An electric motor with its hydraulic pumps, about 625 kg together, stands on a vehicle's 12 mm steel deck, and one of these supports goes under each of its two feet. The shaft is 250 mm above the feet, but the motor's end flange is 550 mm across. Each foot is 420 mm long and 130 mm wide, starting 110 mm out from the shaft's centreline. It has two holes 203 mm out and 349 mm apart, the nearer one 168 mm from the flange's face. M20 × 50 bolts pass down through the 30 mm thick feet. The pumps hang from the flange, so the far bolts can be pulled upward on bumps. Make 120 a year.

The flange settles the height. Its radius is 275 mm against a 250 mm shaft height, so it hangs 25 mm below the feet. A bed 30 mm thick lifts it 5 mm clear of the deck.

The same thickness holds the bolts. Of each M20 × 50 bolt, 20 mm reaches below the foot, and all of it finds thread: one full diameter. The 12 mm deck alone would give 12 mm. Threads in the bed also mean that no nuts are needed under the deck.

Each bed is a plain S235 plate, 440 × 110 mm with 10 mm corner radii, laser-cut, then drilled and tapped, and welded to the deck. It is a little longer than the foot, so the foot is carried along its length. The nearer end stands 125 mm behind the flange's face and keeps clear of the flange.

The model, in FreeCAD:

```python
"""Motor bed. It stands on the deck at z = 0; y runs back from the flange's face, and x = 0 is the line of the holes, 203 out from the shaft's centreline."""

import FreeCAD as App
import Part
from FreeCAD import Vector


def corners_of(u, v, at=(0, 0)):
    return [(at[0] + i * u / 2, at[1] + k * v / 2) for i in SIDES for k in SIDES]


SIDES = (-1, 1)
MOTOR_BED_T = 30
MOTOR_FEET = corners_of(406, 349, (0, 342.5))

plate = Part.makeBox(110, 440, MOTOR_BED_T, Vector(-110 / 2, 345 - 440 / 2, 0))
upright = [e for e in plate.Edges if abs(e.Length - MOTOR_BED_T) < 1e-6]
plate = plate.makeFillet(10, upright)

holes = [Part.makeCylinder(20 / 2, MOTOR_BED_T, Vector(0, y, 0)) for _, y in MOTOR_FEET[:2]]

result = plate.cut(holes)
Part.show(result)
```
